One lever must keep a tap switch, its cover and its power duct in step. Positions are across (right) and up, in mm, from its fixed 8 mm pivot, seen from outside.

- Cover: its underside is at 122.5 when shut. When it opens, a spring lifts the lever 10 by a 5 mm pin, welded to the lever's inner face at (12, -45), and the switch must then be blocked.
- Switch: an 8 mm rivet goes from (27.5, 29.3), off, to (58.5, 43.1), on, round a centre at (32, 61). With the cover shut, keep 22.5 clear round that centre; with it open, the handle's plate there, 45 × 22, lies nearly level, and 18 is enough below it.
- A jammed handle puts 750 N on the rivet.
- On, the lever must enter a catch window at 57.5 across, 99 to 114 up; off, stay out.
- The floor's underside is at -56, with a slot from -54.3 to -39 across; the duct's face has a matching one. On, the lever must hook under the duct. If the box is offered up switched on, it must stop it over 22 from home.
- The lever runs between cam plates 6 apart.

3,000 a year.

Every job lies in one plane, so a flat 3 mm plate of S355 does them all. It is laser cut, as the outline is intricate and 3,000 a year would not repay a die, and then zinc plated.

The pivot hole is a vertical slot, so the lever can both lift and turn. A second vertical slot opens below the rivet. Lifted 10 mm, it swallows the rivet. The bearing pressure is 750/(8 × 3) = 31 MPa.

The same push turns the lifted lever, and that sets the height of the nose. With its upper edge only 3.5 mm below the floor, the nose would ride up against the duct's face and force the lever down. Under a face 2 mm thick it would drop about 4 mm in 6° of turn; the rivet's middle would then be above the slot's lip, and only friction would block the switch. So the nose's upper edge is 75.5 below the pivot, which is 9.5 mm below the floor when lifted, and the slope across the neck from it is low enough to keep the neck's width. The lifted lever turns about 6°, until its neck meets the end of the floor's slot; the nose is still over 1 mm below a 2 mm face, and the rivet's middle nearly 3 mm below the lip. Switched on, the nose meets the duct's face once the box is 12 mm off, and the pivot slot's play adds 1.3, still well short of 22.

With the cover shut, the rivet is free to leave the slot and swings the lever about 5°. The ear, 110 mm up, moves 10 mm and enters the catch. The nose, 76 mm down, moves about 7 mm, under the duct's face.

The foot reaches 42 mm below the floor. Swung aside, it still reaches 37 mm, misses the duct's slot and stops the box that far from home. The top edge is an arc about the pivot, so it rolls under the cover without lifting it.

CAD program (OpenSCAD, mm):

```openscad
// Interlock bar. Lifted, its notch traps the cam's rivet, and its neck meets the end of the floor's slot before the nose meets the duct's face; swung by that rivet, its ear locks the cover and its nose the duct.
// Swung, its foot also strikes the duct's face while the box is still about 37 from home.

$fn = 96;

SHEET = 1.5;
LEVER = 3;
PIVOT_D = 8;
PIVOT_HOLE = 8.3;
HEIGHT = 180;
WALL_H = HEIGHT - SHEET;
HUB = [65, 117];
SPACER = [32, 262];  // radius and angle; works the interlock bar
BAR_PIVOT = [33, 56];
BAR_LIFT = 10;
FOOT_X = [-48, -39];
NOSE_X = -54;
FOOT_DEPTH = 42;
FILLET = 1.5;

function polar(r, angle, centre = [0, 0]) = centre + r * [cos(angle), sin(angle)];

top = WALL_H - BAR_PIVOT[1];
tip = -BAR_PIVOT[1] - FOOT_DEPTH;
hub = HUB - BAR_PIVOT;
rivet = polar(SPACER[0], SPACER[1], hub);
heel = rivet[0] - PIVOT_D / 2 - 0.05;  // the rivet swings the bar back by this face

// rounds outer corners, then inner ones
module fillet(r) {
    offset(r = -r) offset(delta = r)
        offset(r = r) offset(delta = -r)
            children();
}

// upright slot, its end centres a given distance apart
module slot(separation, d) {
    hull()
        for (y = [-separation / 2, separation / 2])
            translate([0, y]) circle(d = d);
}

module lower_bar() {
    difference() {
        fillet(FILLET)
            polygon([
                [NOSE_X, tip], [NOSE_X + 9, tip], [NOSE_X + 9, -86], [FOOT_X[1], -80], [FOOT_X[1], -50], [17, -50], [17, -42], [11, -36],
                [11, -11], [20, -4], [45, 4], [60, 20], [68, 36], [68, 54], [-12, 54], [-12, -22], [FOOT_X[0], -38], [FOOT_X[0], -75.5],
                [NOSE_X, -75.5]  // stays below the duct's face when the lifted lever turns
            ]);
        translate([hub[0] - 5.5, hub[1] - 2.3])
            circle(33.7, $fn = 240);  // the curved edge
    }
}

module upper_bar() {
    polygon([
        [-12, 20], [heel, 20], [heel, 34], [10, 38], [2, 46], [2, 100], [8, 106], [55, 106], [55, 113], [30, 116], [4, 116],
        [2, top], [-12, top]
    ]);
}

module outline() {
    difference() {
        intersection() {
            union() {
                lower_bar();
                upper_bar();
            }
            circle(top, $fn = 480);  // the tip rolls under the cover
        }
        translate([rivet[0], rivet[1] - BAR_LIFT / 2])
            slot(BAR_LIFT + 1, PIVOT_D + 0.6);
        translate([0, -BAR_LIFT / 2 + 0.65])  // 1.3 to spare under the shut cover
            slot(BAR_LIFT + 1, PIVOT_HOLE);
    }
}

linear_extrude(LEVER) outline();
```
